- Keeps fingers and rain out of the gap between a dock's fixed end wall and its turning hood. The same piece serves both ends, of which one has gears.
- Datum: the wall's outer face; sideways and up from the hood's axis, 675 above the ground.
- Gears: sector, tip radius 152 round the axis, 25 to 37 out; idler, radius 52 at (175, -96), on an axle that ends 41 out; pinion, radius 26 at (240, -132).
- A 224 hub disc, 37 to 52 out, turns on the axis.
- The hood's end plate sweeps past 52 out. With the hood shut it ends, with its rubber edge, at -71.
- The stand's frame begins 66 out.
- A pile strip, 8 wide and 10.5 thick, is glued on the guard's face, round the disc and across from -52 to -44. The end plate slides on it.
- Deck ears cover the top: underside at -34, from 154 to 281.5 each side, 44 out.
- Between the ears an arch of radius 160 over the pivot covers it, from -29 up.
- Rubber seals on the wall begin at -60, outside ±281.5.
- M5 threads in the wall at ±335, heights -151 and -77.
- At the end without gears a cooler hangs in the wall on four screws. Its flange is 340 wide, stands 10 out and begins at -175. The screws' heads stand 14 out.
- It must come off downward with everything else in place.
- 300 a year.

A light tray that is open at the top covers the gears and can drop away from them. I fold it from 1.5 mm 5052 sheet and paint it.

Inside it is 560 wide and 42.5 deep. That clears the pinion's teeth by 14 at the side, and the floor lies 9 below them. The idler's axle ends 1.5 behind the face. The outer face stands 44 from the wall, 8 short of the hood's end plate. The pile strip fills that gap.

A cut-out of 228 diameter goes round the hub disc with 2 to spare. It is open upward, so the guard slides down past the disc. At the end without gears it drops only 6.5 before its floor meets the cooler's flange. There, with the hood shut, it is let down by 6, then its lower edge is swung 15 out, with its upper edge against the wall, and it comes down in front of the cooler. Above the feet the sides begin 3.5 off the wall, so over a height of 132.5 the swing is 18.5, a tilt of 8 degrees. The top of the face rises by 5.6, less than the 6, so it stays under the ears. The floor passes the screws' heads with 1 to spare. The face's lower edge stands 59 out, 7 short of the stand, and at the foot of the hood's end plate the face stands 45 out, 7 short of it. The service instructions must show this. The sides end 0.5 under the deck's ears. Between the ears the middle of the face rises a further 4.5, to the level of the deck's top.

Feet 66 wide take the four screws and stop just under the seals. The corners of the folds are left open to drain. Outer cut edges are broken 0.3, except where they run into a bend.

The part in build123d (millimetres):

```python
"""Gear guard. Closes the gap between wall and hood under a pivot and beside its arch; its open corners drain it.

z = 0 lies on the wall's outer face, and y is the height above the ground, with the hood's axis at 675.
"""

from build123d import *

EDGE_BREAK = 0.3  # on the open cut edges of sheets that are too large to tumble
COVER_T = 1.5
AXIS_Z = 675
HOOD_L = 1460
END_T = 4
HOOD_IN = HOOD_L / 2 - END_T
BAY_L = 1348
BEND_R = 2
DECK_Z = 645
DECK_T = 4
END_SEAL_Z = 631
SEAL_FOOT = 16
BAY_X = BAY_L / 2
RIM_Z = DECK_Z - DECK_T
HUB_D = 224
GUARD_W, GUARD_FOOT, GUARD_BOTTOM, GUARD_SCREW_Z, GUARD_GAP, GUARD_MOUTH = 560, 66, 508, 598, 8, 308  # the ears pass the sector's teeth as the deck is lowered
GUARD_X = HOOD_IN - GUARD_GAP
GUARD_SCREWS = [(s * (GUARD_W / 2 + GUARD_FOOT - 11), z) for s in (-1, 1) for z in (GUARD_BOTTOM + 16, GUARD_SCREW_Z)]
CLEAR = {3: 3.4, 4: 4.5, 5: 5.5, 6: 6.6, 8: 9, 10: 11, 12: 13.5}
HANG = (Align.CENTER, Align.CENTER, Align.MAX)


def folded(points, t, r):
    """Section of bent sheet: it lies to the left of the line through points, with inside radius r."""
    points = [Vector(*p) for p in points]
    lefts = [(b - a).normalized().rotate(Axis.Z, 90) for a, b in zip(points, points[1:])]
    turns = list(zip([lefts[0], *lefts], [*lefts, lefts[-1]]))
    others = [p + (a + b) * (t / (1 + a.dot(b))) for p, (a, b) in zip(points, turns)]
    with BuildSketch(mode=Mode.PRIVATE) as section:
        Polygon(*points, *others[::-1], align=None)
        for p, q, (a, b) in list(zip(points, others, turns))[1:-1]:
            outside, inside = (p, q) if a.cross(b).Z > 0 else (q, p)
            fillet(section.vertices().sort_by_distance(outside)[0], r + t)
            fillet(section.vertices().sort_by_distance(inside)[0], r)
    return section.sketch


def holes(points, d, deep=None, plane=Plane.XY, sunk=None):
    """Holes from a plane into the piece being built: through all, or so deep."""
    with BuildPart(mode=Mode.PRIVATE) as drills:
        with Locations(*[plane.location * Pos(*p) for p in points]):
            Cylinder(d / 2, deep or 100, align=HANG if deep else Align.CENTER)
            if sunk:
                Cone(0, sunk / 2, sunk / 2, align=HANG)
    return drills.part


def open_edges(cover):
    """The cut edges round the outside of a folded cover."""
    side, outline = [cover.faces().sort_by(Axis.Z)[-1]], []
    for face in side:
        for edge in face.outer_wire().edges():
            beyond = next(f for f in cover.faces() if f != face and edge in f.edges())
            if beyond.normal_at(edge @ 0.5).dot(face.normal_at(edge @ 0.5)) < 0.99:
                outline.append(edge)
            elif beyond not in side:
                side.append(beyond)
    return outline


def clear_of_corners(outline):
    """Those of the edges that don't run into the side of a bend."""
    meetings = [(a, b, abs((a % u).dot(b % v)) > 0.99) for a in outline for b in outline if a != b for u in (0, 1) for v in (0, 1) if (a @ u - b @ v).length < 1e-3]
    cornered = [a for a, b, smooth in meetings if not smooth and b.geom_type == GeomType.CIRCLE and b.radius < 2 * BEND_R]
    for edge in cornered:
        cornered += [b for a, b, smooth in meetings if smooth and a == edge and b not in cornered]
    return [edge for edge in outline if edge not in cornered]


x, out, top = GUARD_W / 2, GUARD_X - BAY_X - COVER_T, RIM_Z - 0.5
with BuildPart() as guard:
    with BuildSketch(Plane.XZ.offset(-top)):
        add(folded([(-x - GUARD_FOOT, 0), (-x, 0), (-x, out), (x, out), (x, 0), (x + GUARD_FOOT, 0)], COVER_T, BEND_R))
    extrude(amount=top - GUARD_BOTTOM - BEND_R)
    for high, half in ((top, x - BEND_R), (DECK_Z, GUARD_MOUTH / 2 - 1)):  # its middle rises between the deck's ears
        with BuildSketch(Plane.YZ):
            add(folded([(GUARD_BOTTOM, 0), (GUARD_BOTTOM, out), (high, out)], COVER_T, BEND_R))
        extrude(amount=half, both=True)
    with Locations((0, END_SEAL_Z - SEAL_FOOT - 0.5, 0)):
        for s in (-1, 1):
            with Locations((s * (x + GUARD_FOOT / 2), 0, 0)):
                Box(GUARD_FOOT + 1, HUB_D, 2 * (COVER_T + BEND_R), align=(Align.CENTER, Align.MIN, Align.CENTER), mode=Mode.SUBTRACT)  # the feet end under the end seals
    add(holes([(0, AXIS_Z)], HUB_D + 4, COVER_T, Plane.XY.offset(out + COVER_T)), mode=Mode.SUBTRACT)
    add(holes(GUARD_SCREWS, CLEAR[5]), mode=Mode.SUBTRACT)
    chamfer(clear_of_corners(open_edges(guard.part)), EDGE_BREAK)

result = guard.part
```
